Under each front rotor of a small drone, the gearbox needs a lid that is also the landing leg. Origin: the rotor axis at the arm's lower rim, z up, hinge toward −x.

The arm above is a round pod of 9.7 mm radius with 0.9 mm walls and a blunt beak out to x 12.8. A channel 11 mm wide outside and 9.2 mm inside runs inboard, and the next cover, its floor 0.8 mm thick, takes over at x −33. Screw bosses for 1.4 mm screws end at z 0 at (−11, ±6).

The lid holds the rotor shaft's lower bush: body 2.4 mm across and 1.8 mm long, flange seated at z 0.3. A 7 mm motor lies along the arm with its underside at z −0.1; a rubber pad 2.5 mm thick at x −17 must press on it.

A rotor guard hooks on underneath with two straps 0.9 mm thick, at y ±5.6, x −4 to −5.

The floor is at z −33.1. A landing puts 5 N on the foot from any side. 600,000 a year.

A sideways landing matters most: 5 N at the foot, 33 mm below the joint, is 165 N mm, and it tries to prise the lid off its two screws. Two ribs therefore stand up inside the arm to z 1.8, 0.05 mm from its side walls, and carry that moment past the screws.

The leg is a hollow oval with 0.9 mm walls, thicker toward the hinge, tapering from about 9 × 13 mm to 5.6 × 7.8 mm. Its stress near the top, 30 mm above the floor, is only about 5 × 30 × 4.6 / 274 = 2.5 MPa, so ABS is enough. The joint to the arm still needs a test. A long core hollows the leg from above and leaves the sole closed. It has to pass the bush's boss, so the wall toward the hinge is 2.8 mm thick at the top and about 1.8 mm near the foot; it cools last and may sink. The two ribs end at x 0.7, 0.1 mm short of the hollow's edge, so that the core can come out: if they ran on to x 1.3, they would overhang the hollow by up to 0.5 mm and trap it.

The lid's floor is 1 mm thick at z −2, so the pad is squeezed by 0.6 mm. Three short tongues centre the lid in the pod and so line up the bush, which is pressed between four flats.

Each guard hook leaves a 1.0 mm slot. A window in the floor above its toe lets the mould form it without a slide.

The part in CadQuery (millimetres):

```python
"""Leg cover."""

import math
import cadquery as cq

WALL = 0.9
COVER_WALL = 1
RIB = 1
DRAFT = 1
RIB_DRAFT = 0.6
PLAY = 0.1
CLEAR_D = 1.6
WELL_D = 2.9
WELL_BOSS_D = 4.7
ARM_W = 11
COVER_H = 3
FRONT_HINGE = (22, -29, 33.1)
ROOT_WALL = 0.8
COVER_SPLIT_X = -33
POD_R = 9.7
BEAK = [(1, 9.4), (8.8, 8.2, 8), (12.8, 3.4, 1.2)]
LUG = (-11, 6)
VENTS_X = (-14.2, -19, -23.8)
VENT_Y = 2.7
VENT_HOLE_D = 1.5
SPIGOTS = (0, 98, -98)  # degrees round the pod
HOOK, HOOK_W, HOOK_H, HOOK_T, HOOK_TOE = (-2.6, 5.6), 2, 2.2, 1.2, 1.3
LEG_TOP, LEG_SOLE = (4, 4.6, 6.5), (3.6, 2.8, 3.9)  # centre x, half length, half width
LEG_RIB_X, LEG_RIB_Y, LEG_RIB_Z = (-23, -13, -7, 0.7), 4.55, 1.8  # where the ribs rise, run and fall, their outside, their top
CROWN_HUB_Z = (0.7, 6.9)
GRIP, SEAT_GRIP = 0.09, 0.01  # interference on the crush ribs, and between them
BUSH_D = 2.4
BUSH_FLANGE = (3, 0.4)
BUSH_BOSS_D = 4.2


def tan(degrees):
    return math.tan(math.radians(degrees))


def rod(at, d, z0, z1, draft=0.0):
    """An upright round of diameter d at z0, which leans in by draft toward z1."""
    high = abs(z1 - z0)
    base = cq.Vector(at[0], at[1], min(z0, z1))
    if not draft:
        return cq.Workplane(obj=cq.Solid.makeCylinder(d / 2, high, base))
    radii = [d / 2, d / 2 - high * tan(draft)]
    if z1 < z0:
        radii.reverse()
    return cq.Workplane(obj=cq.Solid.makeCone(radii[0], radii[1], high, base))


def beak(inset, high):
    """The beak, or the hollow that lies inset within it, from z = 0 down."""
    half = [p[:2] for p in BEAK]
    points = [(x, -y) for x, y in half] + half[::-1]
    plan = cq.Wire.makePolygon([cq.Vector(x, y, 0) for x, y in points], close=True)
    if inset:
        plan = plan.offset2D(-inset)[0]
    side_r, tip_r = (max(p[2] - inset, 0.4) for p in BEAK[1:])
    plan = plan.fillet2D(side_r, sorted(plan.Vertices(), key=lambda v: v.X)[2:4])
    plan = plan.fillet2D(tip_r, sorted(plan.Vertices(), key=lambda v: v.X)[-2:])
    return cq.Workplane("XY").add(plan).toPending().extrude(-high, taper=DRAFT)


def cover_channel(x0, x1, inset):
    """The covers' section under the arm, between x0 and x1."""
    low, top = inset - COVER_H, inset
    y_low, y_top = (ARM_W / 2 - inset + z * tan(DRAFT) for z in (low, top))
    return (
        cq.Workplane("YZ", origin=(x0, 0, 0))
        .polyline([(y_low, low), (y_top, top), (-y_top, top), (-y_low, low)])
        .close()
        .extrude(x1 - x0)
        .edges("|X")
        .edges("<Z")
        .fillet(max(0.7 - inset, 0.4))
    )


def make_gear_cover():
    floor = -COVER_H + COVER_WALL
    cover = (
        rod((0, 0), 2 * POD_R, 0, -COVER_H, DRAFT)
        .union(beak(0, COVER_H))
        .faces("<Z")
        .edges()
        .fillet(0.7)
        .union(cover_channel(COVER_SPLIT_X, 0, 0))
        .cut(rod((0, 0), 2 * (POD_R - COVER_WALL), 0, floor, DRAFT))
        .cut(cover_channel(COVER_SPLIT_X - 1, 0, COVER_WALL))
        .cut(beak(COVER_WALL, -floor))
    )

    spigot = POD_R - WALL - PLAY / 2  # centres the cover in the pod
    ring = cq.Workplane("XY", origin=(0, 0, floor - 0.1)).circle(spigot).circle(spigot - RIB).extrude(1.3 - floor)
    sector = cq.Workplane("XY").box(12, 3.2, 6, centered=(False, True, True))
    for a in SPIGOTS:
        cover = cover.union(ring.intersect(sector.rotate((0, 0, 0), (0, 0, 1), a)))

    x, y = LUG
    cover = cover.union(cq.Workplane("XY").pushPoints([(x, y), (x, -y)]).circle(WELL_BOSS_D / 2).extrude(-COVER_H))

    # lie on the next cover's floor
    low = ROOT_WALL - COVER_H + 0.05
    cover = cover.union(
        cq.Workplane("XY", origin=(COVER_SPLIT_X, 0, low))
        .pushPoints([(0, 3.5), (0, -3.5)])
        .rect(3, 1.4)
        .extrude(floor + 0.9 - low)
    )

    # the bush is pressed in at its seat: four flats are its crush ribs
    seat = CROWN_HUB_Z[0] - BUSH_FLANGE[1]
    flats = cq.Workplane("XY", origin=(0, 0, seat)).rect(BUSH_D - GRIP, BUSH_D - GRIP).extrude(floor - seat)
    cover = (
        cover.union(rod((0, 0), BUSH_BOSS_D, seat, floor - 0.1, -DRAFT))
        .cut(rod((0, 0), BUSH_D - SEAT_GRIP, seat, floor).intersect(flats))
        .cut(rod((0, 0), BUSH_D + 0.4, seat, seat - 0.45, 30))
    )

    vents = (
        cq.Workplane("XY", origin=(0, 0, floor))
        .pushPoints([(x, side * VENT_Y) for x in VENTS_X for side in (1, -1)])
        .circle(VENT_HOLE_D / 2)
        .extrude(COVER_WALL + 0.1, both=True)
    )
    cover = cover.cut(vents)

    (x, y), sole = HOOK, -COVER_H - HOOK_H  # hooks for the rotor guard
    hook = (
        cq.Workplane("XZ", origin=(0, y, 0))
        .polyline([
            (x, -COVER_H + 0.1),
            (x - 0.1, sole),
            (x - HOOK_T - HOOK_TOE, sole),
            (x - HOOK_T - HOOK_TOE, sole + HOOK_T),
            (x - HOOK_T, sole + HOOK_T),
            (x - HOOK_T, -COVER_H + 0.1),
        ])
        .close()
        .extrude(HOOK_W / 2, both=True)
        .edges("|Y")
        .edges("<Z")
        .edges(">X")
        .fillet(0.7)
    )
    top = floor + 0.1
    high = top - (sole + HOOK_T)
    lean = high * tan(3)
    window = (
        cq.Workplane("XY", origin=(x - HOOK_T - (HOOK_TOE + 0.1) / 2, y, top))
        .rect(HOOK_TOE + 0.1 + 2 * lean, HOOK_W + 0.2 + 2 * lean)
        .extrude(-high, taper=3)
    )
    return cover.union(hook).union(hook.mirror("XZ")).cut(window).cut(window.mirror("XZ"))


def leg(inset):
    """The front leg, or the hollow that lies inset within it."""
    (x0, a0, b0), z0 = LEG_TOP, -COVER_H + 0.1 + 1.1 * inset
    (x1, a1, b1), z1 = LEG_SOLE, -FRONT_HINGE[2] + 1.3 * inset
    shape = (
        cq.Workplane("XY", origin=(x0, 0, z0))
        .ellipse(a0 - inset, b0 - inset)
        .workplane(offset=z1 - z0)
        .center(x1 - x0, 0)
        .ellipse(a1 - inset, b1 - inset)
        .loft()
    )
    if inset:
        return shape.cut(rod((0, 0), BUSH_BOSS_D + 0.2, 0, -FRONT_HINGE[2], -RIB_DRAFT))
    return shape.faces("<Z").edges().fillet(0.6)


cover = make_gear_cover().union(leg(0)).cut(leg(WALL))

# Two ribs stand up into the arm and carry the leg's moment past the screws; they end short of the hollow, whose core draws upward
(start, rise, fall, end), y, floor = LEG_RIB_X, LEG_RIB_Y, COVER_WALL - COVER_H
low, lean = floor - 0.1, tan(RIB_DRAFT)
rib = (
    cq.Workplane("YZ", origin=(start, 0, 0))
    .polyline([
        (y - RIB + low * lean, low),
        (y - low * lean, low),
        (y - LEG_RIB_Z * lean, LEG_RIB_Z),
        (y - RIB + LEG_RIB_Z * lean, LEG_RIB_Z),
    ])
    .close()
    .extrude(fall - start)
)
rib = rib.union(cq.Workplane(obj=cq.Solid.extrudeLinear(rib.faces(">X").val(), cq.Vector(end - fall, -0.7, 0))))
side = (
    cq.Workplane("XZ")
    .polyline([(start, low), (rise, LEG_RIB_Z), (fall, LEG_RIB_Z), (end, floor + 1.2), (end, low)])
    .close()
    .extrude(ARM_W, both=True)
)
rib = rib.intersect(side)
cover = cover.union(rib).union(rib.mirror("XZ"))

# A counterbore to the seat of each screw's head, and the clearance hole on
for at in (LUG, (LUG[0], -LUG[1])):
    cover = cover.cut(rod(at, WELL_D, -COVER_WALL, -COVER_H - 0.1, -RIB_DRAFT)).cut(rod(at, CLEAR_D, -COVER_WALL, 0.1))

result = cover
```
